Fingers pull a radio's telescopic aerial out by the knob on its end.

- Rod: 2 mm brass, threaded M2 over its last 3.5 mm; 2.5 mm of it enters the knob.
- With the aerial closed, the knob's inner end stands 2.5 mm beyond the mouth of the next tube. The largest tube is 8 mm across, and the knob must be easy to catch behind.
- Stowed, the aerial's axis lies 8.5 mm above the cabinet and 10 mm from the carrying strap. The knob may touch neither.
- Pull: up to 8 N, many times a day.
- No sharp edges; it is the first thing to meet a hand or a face.
- Must match bright chromed fittings.
- Yearly need: 50,000.

Brass C260 is ductile enough to be upset from wire at one blow, which wastes far less metal than turning a 10 mm head from bar. It is then drilled, tapped and chromed.

The head is 10 mm across, 1 mm beyond the largest tube all round, and still 3.5 mm clear of the cabinet. Its underside flares from 3.6 mm to the full width within 2.5 mm, so a fingernail gets behind it. The front is a smooth dome, 5 mm high in all. Both edges of the rim between them are rounded to 0.5 mm, and the heading dies are cut to match: without that, dome and underside would meet the rim in sharp corners of about 134 and 125 degrees, which the brief forbids. The roundings take 0.5 mm of the rim's 0.8 mm, so 0.3 mm of it keeps the full width.

The M2 thread is 3.1 mm deep, for the 2.5 mm of rod that enters, and the drill runs on 0.6 mm to give the tap room. Its point stops 0.8 mm below the dome. Eight newtons load so long a thread to about 1 MPa; thread lock keeps it from unscrewing.

The model, in FreeCAD:

```python
"""Antenna tip."""

import math

import FreeCAD as App
import Part
from FreeCAD import Vector

TIP_D = 10
TIP_H = 5
TIP_THREAD = 2.5
RIM_ROUND = 0.5  # on both edges of the rim, which meet hands and faces
TIP_PROFILE, TIP_TAP, TIP_DRILL = [(1.8, 0), (TIP_D / 2, 2.2), (TIP_D / 2, 3)], TIP_THREAD + 0.6, TIP_THREAD + 1.2

# Spherical crown, level at the axis and ending at the rim
rim_x, rim_z = TIP_PROFILE[-1]
crown_drop = TIP_H - rim_z
crown_r = (rim_x**2 + crown_drop**2) / (2 * crown_drop)
half_angle = math.asin(rim_x / crown_r) / 2
crown_mid = Vector(crown_r * math.sin(half_angle), 0, TIP_H - crown_r * (1 - math.cos(half_angle)))

points = [
    Vector(x, 0, z)
    for x, z in [
        (0, TIP_H), (0, TIP_DRILL + 0.5), (0.8, TIP_DRILL), (0.8, TIP_TAP), (1, TIP_TAP), (1, 0), *TIP_PROFILE  # M2
    ]
]
crown = Part.Arc(points[-1], crown_mid, points[0]).toShape()
profile = Part.Face(Part.Wire(Part.makePolygon(points).Edges + [crown]))
tip = profile.revolve(Vector(0, 0, 0), Vector(0, 0, 1), 360)

rim_edges = [e for e in tip.Edges if e.Length > 3 * TIP_D]  # the rim's two edges are the longest
result = tip.makeFillet(RIM_ROUND, rim_edges)
Part.show(result)
```
